A loudspeaker inside a manikin's head needs its rear sound shut in, since measuring microphones sit just below. Please design that enclosure, for 120 units a year.

Datum: the middle of the ear axis, y to the rear, z up. The loudspeaker's frame is centred at y = -42, z = 52 and faces forward and down at 45 degrees. It is 78 square, its basket is 71.8 across and reaches 34 back, and it has holes at 63 x 63. M3 screws come through it from the front and clamp it. A ring gasket, 79 outside and 72 inside, 3 thick, should end up squeezed to 2.

The ear carrier's top is at z = 15, between y = -15 and 25. The skull's inside is about 69 to each side, 93 behind and 124 above the datum. The enclosure goes in from behind with the loudspeaker on it, through an opening about 124 wide that narrows to 109 between two screw seats at z = 29. The lead leaves downward at y = 40 through a grommet for a 6 mm hole in a 1.5 mm wall. As much air as possible, please.

More air behind the cone means better bass, so the body follows the skull rather than a simple shape: it swells from the round loudspeaker opening to an oval of 110 x 86 above the carrier and closes at y = 68. Its underside stays about 6 mm above the carrier. I estimate over 500 cm³ inside, to be measured.

Such a shape can't be drawn from a simple mould, and powder printing needs none. The 72.8 mm opening lets the loose powder out. Walls are 3 mm, measured within the sections that the body is drawn through. Where the skin runs aslant to them it is thinner: about 1.7 mm on the underside just behind the flange, which powder printing still makes.

Round the opening runs an 8 mm flange, 86 mm across, with four lugs. Their 4 mm holes take M3 heat-set inserts. At each screw a pad stands 2 mm proud and bears on the metal frame, so the pads, not the fitter, set the gasket's squeeze. For the lead there is a flat 15 mm boss, thinned to 1.5 mm round a 6 mm hole.

CAD program (CadQuery, mm):

```python
"""Back chamber. Shuts in the sound behind the driver, away from the ears."""

import math
import cadquery as cq

GASKET_ROOM = 2
DRIVER_PAD_D = 7.4
DRIVER_AT, DRIVER_SLOPE = (0, -42, 52), 45
DUCT_WALL = 3
DRIVER_FLANGE_D = 86
DRIVER_LUG_D = 11
CHAMBER_FLANGE_T = 8
CHAMBER_ROWS = ((-12, 66, 22, 52, 42), (20, 64, 0, 55, 43), (46, 59, 0, 49, 36), (68, 52, 0, 32, 22))  # y, height, tilt, half width, half height
GROMMET_AT, GROMMET_BOSS_D, GROMMET_ROOM_D = (0, 40, 21), 15, 11
INSERT_D = {3: 4, 4: 5.6, 5: 6.4}
DRIVER_CUT = 73  # cut-out
DRIVER_PITCH = 63  # between the screw holes, both ways
GROMMET_HOLE = 6  # hole in the panel
GROMMET_T = 1.5  # panel thickness
SIDES = (-1, 1)


def sin(degrees):
    return math.sin(math.radians(degrees))


def cos(degrees):
    return math.cos(math.radians(degrees))


DRIVER = cq.Plane(origin=DRIVER_AT, xDir=(1, 0, 0), normal=(0, -cos(DRIVER_SLOPE), -sin(DRIVER_SLOPE)))
DRIVER_SCREWS = [(x * DRIVER_PITCH / 2, y * DRIVER_PITCH / 2) for x in SIDES for y in SIDES]


def loop(workplane, points):
    """A smooth closed curve through the points."""
    parameters = [k / len(points) for k in range(len(points) + 1)]
    return workplane.spline(points, periodic=True, parameters=parameters, makeWire=True).val()


def driver_flange(bore, hole):
    """The flange round the driver's frame, with its bore and screw holes."""
    flange = (
        cq.Workplane("XY", origin=(0, 0, -GASKET_ROOM))
        .circle(DRIVER_FLANGE_D / 2)
        .extrude(-CHAMBER_FLANGE_T)
        .pushPoints(DRIVER_SCREWS)
        .circle(DRIVER_LUG_D / 2)
        .extrude(-CHAMBER_FLANGE_T)
        .edges("|Z")
        .filter(lambda e: abs(math.hypot(e.Center().x, e.Center().y) - DRIVER_FLANGE_D / 2) < 0.01 and min(abs(e.Center().x), abs(e.Center().y)) > 1)
        .fillet(6)
        .pushPoints([(0, 0)])
        .hole(bore)
        .pushPoints(DRIVER_SCREWS)
        .hole(hole)
    )
    return cq.Workplane(obj=flange.val().moved(DRIVER.location))


def chamber_body(inset):
    rim = DRIVER_CUT / 2 + DUCT_WALL + 0.5 - inset
    sections = [(cq.Workplane(DRIVER).workplane(offset=-GASKET_ROOM - CHAMBER_FLANGE_T + 1 + inset / 6), rim, rim)]
    for k, (y, z, tilt, wide, high) in enumerate(CHAMBER_ROWS, 1):
        at = (0, y - inset * (k == len(CHAMBER_ROWS)), z)
        plane = cq.Plane(origin=at, xDir=(1, 0, 0), normal=(0, -cos(tilt), -sin(tilt)))
        sections.append((cq.Workplane(plane), wide - inset, high - inset))
    return cq.Workplane(
        obj=cq.Solid.makeLoft([loop(workplane, [(wide * sin(a), high * cos(a)) for a in range(0, 360, 18)]) for workplane, wide, high in sections])
    )


chamber = chamber_body(0).cut(chamber_body(DUCT_WALL))
chamber = chamber.union(driver_flange(DRIVER_CUT - 0.2, INSERT_D[3]))

# pads that bear on the driver's frame
pads = (
    cq.Workplane(DRIVER)
    .pushPoints(DRIVER_SCREWS)
    .circle(DRIVER_PAD_D / 2)
    .circle(INSERT_D[3] / 2)
    .extrude(-GASKET_ROOM)
)
chamber = chamber.union(pads)

# a flat web for the grommet
grommet = cq.Workplane("XY", origin=GROMMET_AT)
chamber = (
    chamber.union(grommet.circle(GROMMET_BOSS_D / 2).extrude(5))
    .cut(cq.Workplane("XY", origin=GROMMET_AT).circle(GROMMET_HOLE / 2).extrude(6, both=True))
    .cut(cq.Workplane("XY", origin=GROMMET_AT).workplane(offset=GROMMET_T).circle(GROMMET_ROOM_D / 2).extrude(10))
)

result = chamber
```
